- Job: line the finger opening of a pool robot's hollow carrying handle and close the handle from below.
- Datum: x from the robot's mid-plane, y aft of its front axle, z above ground.
- Finger opening: 246 mm wide, rear face at y = 349 in the middle (bow radius 1,200), rear corners of radius 50. The lining starts at y = 301.
- Handle: lower edge at z = 179, top skin 2.5 mm thick, its outside at z = 213.5 in the middle and 209 at the corners, ending 2.2 mm outside the opening's line. Inner face of its rear wall at y = 367.6 where z = 188, and farther aft below. Between x = -100 and 100 a rib stands at least 2.4 mm outside the line.
- Three bosses end at z = 188, at (0, 355.5) and (±66, 353.7), cored for 2.9 mm screws from below.
- Load: fingers pull aft with 150 N.
- Sun, chlorine and salt water; 20,000 a year.

Sun and pool water on a visible piece point to ASA, injection moulded.

The trim is a wall that follows the opening from z = 180 up to the handle's top, with a flange across the hollow at its lower part. The wall is only about 2 mm thick at the top, because it needn't carry the 150 N alone: after about 0.15 mm of give its top rests on the edge of the handle's skin, and the handle's rib stands 0.35 mm behind it.

The mould parts at the flange. The wall is therefore thickest there, 2.6 mm, and thins both ways, so that it draws from each half.

The flange is 2.2 mm thick and its underside lies at z = 185.8, more than 6 mm above the handle's edge, so the joint and the three screw heads are out of sight from the side. It stops about 1.3 mm short of the handle's rear wall. Three 3.3 mm holes take the screws into the bosses.

CAD program (FreeCAD, mm):

```python
"""Handle trim. Closes the inside of the hollow handle."""

import FreeCAD as App
import Part
from FreeCAD import Vector
from math import sqrt

DOWN = Vector(0, 0, -1)
SMALL_CLEAR = 3.3
SHELL = [(154, 159, -68, 332, 47, 53), (189, 145.5, -47, 329, 52, 45), (232, 131.5, -22, 323, 60, 43)]
BODY_BOWS = (900, 4000, 1500, 140)  # radii of the front, the sides and the rear in plan, and the y of the widest place
SHELL_WALL = 2.8
CROWN_Z, CROWN_Y, CROWN_ACROSS, CROWN_ALONG = 229, 100, 900, 2000  # the top: its summit and its two radii
HANDLE_Z = 179
HANDLE_ENDS = (379, 370, 347)
HANDLE_R = 62
HANDLE = [(z, half, y0, y1, front, HANDLE_R) for (z, half, y0, _, front, _), y1 in zip(SHELL, HANDLE_ENDS)]
GRIP, GRIP_BOWS, TRIM_Y, TRIM, TRIM_FLANGE_Z = (123, 200, 349, 10, 50), (3000, 20000, 1200, 263), 301, 2, 188
TRIM_SCREWS = [(-66, 353.7), (0, 355.5), (66, 353.7)]


def peg(places, way, d, length):
    """Round pegs: d across at each place, and reaching length along way."""
    return [Part.makeCylinder(d / 2, length, place, way) for place in places]


def across(profile, x0, x1):
    """The points (y, z), extruded from x0 to x1."""
    points = [Vector(x0, y, z) for y, z in profile]
    return Part.Face(Part.makePolygon(points + points[:1])).extrude(Vector(x1 - x0, 0, 0))


def plan(row, bows, inset=0):
    """The body's outline at one height: a bowed front, sides and rear, joined by four corner radii."""
    z, half, y0, y1, front_r, rear_r = row
    front_bow, side_bow, rear_bow, widest = bows
    side = Vector(half - side_bow, widest, z)
    points = []
    for y, r, bow, way in ((y0, front_r, front_bow, 1), (y1, rear_r, rear_bow, -1)):
        end = Vector(0, y + way * bow, z)
        line, a, b = side - end, bow - r, side_bow - r
        along, unit = (a * a - b * b + line.Length**2) / (2 * line.Length), line / line.Length
        corner = end + unit * along + Vector(-unit.y, unit.x, 0) * (way * sqrt(a * a - along * along))
        ways = [(corner - end).normalize(), (corner - side).normalize()]
        arc = [corner + w * (r - inset) for w in (ways[0], (ways[0] + ways[1]).normalize(), ways[1])]
        points += [Vector(0, y + way * inset, z), *arc][::way]
    middle = side + ((points[3] + points[4]) / 2 - side).normalize() * (side_bow - inset)
    points = points[:4] + [middle] + points[4:]
    ring = points[1:] + [Vector(-p.x, p.y, z) for p in points[-2:0:-1]] + points[:2]
    return Part.Wire([Part.Arc(*ring[k:k + 3]).toShape() for k in range(0, 16, 2)])


def crown(depth=0):
    """All that lies deeper than depth under the doubly curved top."""
    half, reach = 210, 320
    bulge = lambda k, size, radius: (1 if k == 0 else -1) * size**2 / (2 * radius)
    top = Part.BezierSurface()
    top.increase(2, 2)
    for i in (-1, 0, 1):
        for j in (-1, 0, 1):
            z = CROWN_Z - depth + bulge(i, half, CROWN_ACROSS) + bulge(j, reach, CROWN_ALONG)
            top.setPole(i + 2, j + 2, Vector(i * half, CROWN_Y + j * reach, z))
    return top.toShape().extrude(Vector(0, 0, depth - 150))


levels = ((HANDLE_Z + 1, 0.1), (TRIM_FLANGE_Z - 1, 0.3), (222, -0.05))
trim = Part.makeLoft([plan((z, *GRIP), GRIP_BOWS, -TRIM - swell) for z, swell in levels], True, True)
flange = Part.Face(plan((TRIM_FLANGE_Z, *HANDLE[1][1:]), BODY_BOWS, SHELL_WALL + 0.9)).extrude(DOWN * 2.2)
trim = trim.fuse(flange).removeSplitter()
trim = trim.cut(Part.makeLoft([plan((z, *GRIP), GRIP_BOWS, swell) for z, swell in levels], True, True))
trim = trim.common(across([(TRIM_Y + 0.3, 170), (TRIM_Y, TRIM_FLANGE_Z - 1), (TRIM_Y + 0.8, 240), (400, 240), (400, 170)], -150, 150))
trim = trim.common(crown())
for hole in peg([Vector(x, y, TRIM_FLANGE_Z) for x, y in TRIM_SCREWS], DOWN, SMALL_CLEAR, 3):
    trim = trim.cut(hole)

result = trim.removeSplitter()
Part.show(result)
```
